On a submersible's back a rotary actuator swings an antenna arm, and this piece holds the actuator in a well in the foam, 130 long and 90 wide, whose floor is 30 below the pivot. From the pivot and the arm's middle plane, the actuator's face lies 19 inboard, with a 16 shaft and two M3 threads 13.5 ahead and behind; the arm's hub is 26 wide and reaches 18 below the pivot, and two M8 bolts, whose heads stand 6.8 high with their washers, come down in the arm's plane, 48 behind and 35 ahead of the pivot, to the frame below. The actuator can give 8 N m before its clutch slips, sea water is all round, and two pieces are needed a year.

An upright face for the actuator and a level foot for the bolts make a plain angle. It is cut by laser from 3 mm 5052-H32, which bends well and stands sea water, then bent once and painted.

The upright leg lies against the actuator's face, from 19 to 16 inboard. The hub reaches 13, so 3 stays free between them. A 17 hole clears the shaft, and two 3.4 holes take the M3 screws. Their heads stand in the gap to the hub, so they must be button heads, 1.65 high, which leave 1.35; cap heads, 3 high, would rub.

The foot turns outboard under the hub, because the bolts come down in the arm's plane. It ends 12 beyond that plane, and its top lies 27 below the pivot, so the bolts' heads stay 2.2 clear of the hub. The bracket is 111 long, which leaves 14 past each bolt.

The bolts stand 83 apart, so 8 N m puts only 96 N on each. The bend's inner radius is 3, equal to the sheet.

CAD program (CadQuery, mm):

```python
"""Arm bracket. Its origin is on the pivot, in the arm's middle plane; x points forward, y up and z outboard.
So in the bracket itself UP leads outboard, and STARBOARD leads down."""

import cadquery as cq

PIVOT = (2760, -140, 300)  # of the antenna arm
ARM_WELL_Z = 270
BRACKET = 3
ARM_BOLT_X = (2712, 2795)
ARM_MOTOR_Y = -121
ARM_SHAFT = 16
CLEARANCE = {3: 3.4, 4: 4.5, 5: 5.5, 6: 6.6, 8: 9, 10: 11, 12: 13}

MOTOR_FACE = ARM_MOTOR_Y - PIVOT[1]  # inboard of the hub's middle
ARM_MOTOR_BOLTS = [(side * 13.5, 0) for side in (1, -1)]
BRACKET_X, BRACKET_TOP, BRACKET_FOOT = (ARM_BOLT_X[0] - PIVOT[0] - 14, ARM_BOLT_X[1] - PIVOT[0] + 14), 20, 12

t, floor, face = BRACKET, ARM_WELL_Z - PIVOT[2], -MOTOR_FACE

bracket = (
    cq.Workplane("YZ", origin=(BRACKET_X[0], 0, 0))
    .moveTo(BRACKET_TOP, face)
    .lineTo(floor + 2 * t, face)
    .tangentArcPoint((floor, face + 2 * t), relative=False)
    .lineTo(floor, BRACKET_FOOT)
    .lineTo(floor + t, BRACKET_FOOT)
    .lineTo(floor + t, face + 2 * t)
    .tangentArcPoint((floor + 2 * t, face + t), relative=False)
    .lineTo(BRACKET_TOP, face + t)
    .close()
    .extrude(BRACKET_X[1] - BRACKET_X[0])
)

arm_bolt_holes = (
    cq.Workplane("XZ", origin=(0, floor + t, 0))
    .pushPoints([(x - PIVOT[0], 0) for x in ARM_BOLT_X])
    .circle(CLEARANCE[8] / 2)
    .extrude(t + 1)
)
motor_bolt_holes = (
    cq.Workplane("XY", origin=(0, 0, face))
    .pushPoints(ARM_MOTOR_BOLTS)
    .circle(CLEARANCE[3] / 2)
    .extrude(t + 1)
)
shaft_hole = cq.Workplane("XY", origin=(0, 0, face)).circle((ARM_SHAFT + 1) / 2).extrude(t + 1)

result = bracket.cut(arm_bolt_holes).cut(motor_bolt_holes).cut(shaft_hole)
```
